A pair of wheels grips a table tennis ball and throws it. Each wheel has a hard ABS rim; this part is its gripping surface.

- Rim: 40 mm across, 15 mm wide, with a rib round its middle, 1 mm high and up to 2 mm wide.
- Wheel axes: parallel, 88 mm apart.
- Ball: 40.0 to 40.6 mm, thin-walled, 2.7 g. It should be squeezed by 2 to 3 mm in all, the part giving way rather than the ball.
- Speed: up to 7,000 rpm, with 15 m/s wanted at the ball.
- Walls stand 8.5 mm from the wheel's middle plane on the motor's side.
- The part must not creep round the rim, walk sideways or lift at speed.
- Two per launcher, 20,000 a year, used indoors.

Axes 88 mm apart and a 40 mm ball fix the diameter. At 50 mm the two treads leave 88 - 50 = 38 mm, so the ball is squeezed by 2.0 to 2.6 mm. The tread then runs at 18.3 m/s at full speed, which leaves room for slip.

That makes the tyre 5 mm thick, enough soft material to take its 1.0 to 1.3 mm share of the squeeze. It is 15 mm wide like the rim and clears the wall by 1 mm. The tread is crowned by 0.1 mm, with bevelled edges, and the mould parts on the crown.

At 7,000 rpm the tyre pulls away from the rim with about 950 x 733² x 0.0225 x 0.005 = 57 kPa. A ring that was only slipped on could grow and creep. So the TPE is moulded directly over the finished rim: it bonds to the ABS, and the rim's rib keys it against walking sideways. It must be a grade made for bonding to ABS; the common ones hold to polypropylene and would peel off this rim. No assembly step remains.

CAD program (CadQuery, mm):

```python
"""Wheel tyre. z runs along the shaft from the motor's face; the wheel's middle plane is at z = 11."""

import cadquery as cq

WHEEL_D = 50
WHEEL_W = 15
MOTOR_X = 11
RIM_R = 20


def turned(points, angle=360):
    """A section of (radius, z) points, revolved about z."""
    return cq.Workplane("XZ").polyline(points).close().revolve(angle, (0, 0), (0, 1))


TREAD_FROM, TREAD_TO = MOTOR_X - WHEEL_W / 2, MOTOR_X + WHEEL_W / 2


def rim_outline():
    return [(RIM_R - 0.1, TREAD_FROM), (RIM_R, MOTOR_X - 1), (RIM_R + 1, MOTOR_X - 0.8), (RIM_R + 1, MOTOR_X + 0.8), (RIM_R, MOTOR_X + 1), (RIM_R - 0.1, TREAD_TO)]


tread = WHEEL_D / 2
tyre = turned([*rim_outline()[::-1], (tread - 0.8, TREAD_FROM), (tread - 0.1, TREAD_FROM + 0.8), (tread, MOTOR_X), (tread - 0.1, TREAD_TO - 0.8), (tread - 0.8, TREAD_TO)])

result = tyre
```
